- End fitting of a robot's forearm tube; the first wrist joint is clamped to it.
- Datum: the mating plane with the wrist, on the tube's axis.
- Tube: drawn aluminium, 100 outside, 4 wall, its end 14 mm behind the plane. Bore and roundness vary by tenths. Four countersunk holes for M5 screws go through its wall 22 mm from that end, evenly spaced, the first 45° round from the wrist's dowel.
- Wrist: a Ø52 bore centres the fitting, and a Ø5 dowel at radius 32 stands out 6 mm.
- Clamp ring: grips a Ø82 rim, 2.4 mm thick at its edge, with flanks at 30° to the plane, over a Ø75 neck. It reaches 8 mm behind the plane and Ø102 outward.
- A Ø10 cable bundle with in-line plugs, 11.5 mm across, passes through the middle.
- Load: 130 Nm bending and 110 Nm twist.
- Quantity: 200 a year. Dusty halls.

Every surface that matters is round and shares one axis, so the piece is turned from 6061-T6, with drilled holes added in a jig.

- A spigot of Ø51.92, 4 mm long, centres it in the wrist. The dowel hole has a 1.1 mm chamfer, so the pin finds it blind.
- The shoulder starts 9 mm behind the plane and clears the clamp by 1 mm.
- The lap inside the tube is Ø91.4 and 44 mm long. Its 0.3 mm glue line takes up the tube's errors. Twist loads the bond by only 0.2 MPa, and four M5 threads take screws that back it up.
- The lap's wall is 8 mm, enough for those threads.
- A Ø40 bore passes the cables and plugs.

The weakest section is the 4 mm web between neck and lap. The bending shears it at 130,000 / (π x 37.6² x 4) = 7 MPa, and local bending comes on top.

The part in CadQuery (millimetres):

```python
"""Forearm tip."""

import math
import cadquery as cq

# V-rim, spigot and dowel under the clamp
clamp_w = 16
neck_r, vee_r, vee_tip, pilot_r = 37.5, 41, 2.4, 26
dowel, dowel_r, play = (5, 12), 32, 0.08
FLANK = 30  # of the V-rims, from the mating face
SEAM = 1
SPIGOT = 4
DOWEL_LEAD = 1.1
face = clamp_w / 2 + SEAM  # from a housing's end to the mating plane
vee_root = vee_tip + (vee_r - neck_r) * math.tan(math.radians(FLANK))
FORE_TUBE = (100, 4)
FORE_TIP = 14
LINK_LAP = 44
LINK_WALL = 8
LINK_SCREWS = 4
LINK_BOND = 0.3  # the epoxy line round a lap, which takes up the drawn tube's bore and ovality; the link cures in a jig


def chamfered(points):
    """Corners (u, v) or (u, v, chamfer), with the chamfers cut."""
    out = []
    for before, here, after in zip(points[-1:] + points[:-1], points, points[1:] + points[:1]):
        if len(here) == 2:
            out.append(here)
            continue
        for other in (before, after):
            share = here[2] / math.dist(here[:2], other[:2])
            out.append((here[0] + (other[0] - here[0]) * share, here[1] + (other[1] - here[1]) * share))
    return out


tube_r = FORE_TUBE[0] / 2
lap = tube_r - FORE_TUBE[1] - LINK_BOND
lap_bore = lap - LINK_WALL
lap_end = FORE_TIP + LINK_LAP
bore = pilot_r - 6
spigot_r = pilot_r - play / 2

# From the mating face (z = 0): spigot, V-rim, neck and the lap for the tube.
profile = [
    (bore, -SPIGOT, 0.8),
    (spigot_r, -SPIGOT, 0.8),
    (spigot_r, 0),
    (vee_r, 0, 0.4),
    (vee_r, vee_tip),
    (neck_r, vee_root),
    (neck_r, face),
    (tube_r, face, 0.5),
    (tube_r, FORE_TIP, 0.3),
    (lap, FORE_TIP),
    (lap, lap_end, 1),
    (lap_bore, lap_end, 0.5),
    (lap_bore, FORE_TIP - 1),
    (bore, FORE_TIP - 1 - (lap_bore - bore) / 4),
]
result = cq.Workplane("XZ").polyline(chamfered(profile)).close().revolve(360, (0, 0), (0, 1))

# The hole in the flange's mating face that finds the dowel, with its lead-in.
hole_r, hole_depth = (dowel[0] + 0.02) / 2, dowel[1] / 2 + 1
dowel_hole = (
    cq.Workplane("XZ", origin=(dowel_r, 0, 0))
    .polyline([(0, 0), (hole_r + DOWEL_LEAD, 0), (hole_r, DOWEL_LEAD), (hole_r, hole_depth), (0, hole_depth)])
    .close()
    .revolve(360, (0, 0), (0, 1))
)
result = result.cut(dowel_hole)

# Screw holes through the lap
screw_hole = (
    cq.Workplane("YZ", origin=(lap_bore - 1, 0, FORE_TIP + LINK_LAP / 2))
    .circle(5 / 2)
    .extrude(LINK_WALL + 2)
)
for k in range(LINK_SCREWS):
    result = result.cut(screw_hole.rotate((0, 0, 0), (0, 0, 1), 45 + 360 * k / LINK_SCREWS))
```
